A servo motor's rotor is balanced by adding putty at both ends of its core, so each end needs a plate to hold it; that makes 16,000 plates a year. The plate sits on a steel shaft ground to 32 p6 (0.026 to 0.042 mm over), pressed against the core, and must not slip at 4,800 rpm or at 150 °C.

At the front end it fills the 3 mm between a shaft collar and the core. The shaft has a relief 1.5 mm wide next to that collar, so it carries only the other half of the front plate's bore. The core's magnets reach a diameter of 56 mm, and the whole rotor is slid through a stator bore of 58 mm. The plate lies 0.2 mm from the magnets' ends, so it must not carry their flux.

Flux must not leak through the plate from pole to pole, which rules out plain steel. Aluminium 6061-T6 is not magnetic, and turning from tube wastes little. Each plate is parted off, faced to 3 mm and drilled.

Aluminium grows faster than the shaft: 12e-6 × 130 K × 32 mm is 0.05 mm by 150 °C. The bore is therefore held to R7, which makes it 0.05 to 0.09 mm tight when cold, and the plate goes on warm. At 150 °C the loosest pair keeps only 0.051 - 0.050 = 0.001 mm, less than the roughness of the two surfaces takes up, so the fit alone may let the plate slip. A retaining compound rated above 150 °C therefore goes on the clean, cold shaft under each plate, just before the warm plate is slid on. It fills the roughness and holds the plate when hot. A plate has under a fiftieth of the rotor's inertia, so of the motor's peak 15 N m it takes under 0.3 N m. On the front plate's 1.2 mm of seat, 121 mm² at a radius of 16 mm, that is 300 / (121 × 16) = 0.2 N/mm², where such a compound still bears several N/mm² at 150 °C.

The outside is 55 mm, just inside the magnets' curve, so it can't catch in the stator. Eight 4 mm holes on a 44 mm circle hold the putty. They lie well out, where a little weight corrects more. The plate's edges are chamfered by 0.3 mm.

The part in CadQuery (millimetres):

```python
"""Balancing plate. Its holes take the balancing putty."""

import cadquery as cq

POLES = 8
SEAT_D = 32
SEAT_FIT = 0.03
PLATE_D, PLATE_T, PLATE_EDGE, PLATE_FIT, PUTTY_AT, PUTTY_D = 55, 3, 0.3, 0.07, 22, 4
PLATE_BORE = SEAT_D + SEAT_FIT - PLATE_FIT  # R7; retaining compound on the shaft holds the plate when hot

plate = (
    cq.Workplane("XY")
    .circle(PLATE_D / 2)
    .circle(PLATE_BORE / 2)
    .extrude(PLATE_T)
    .edges("%CIRCLE")
    .chamfer(PLATE_EDGE)
    .faces(">Z")
    .workplane(origin=(0, 0, 0))
    .polarArray(PUTTY_AT, 360 * 0.5 / POLES, 360, POLES)
    .hole(PUTTY_D)
)

result = plate
```
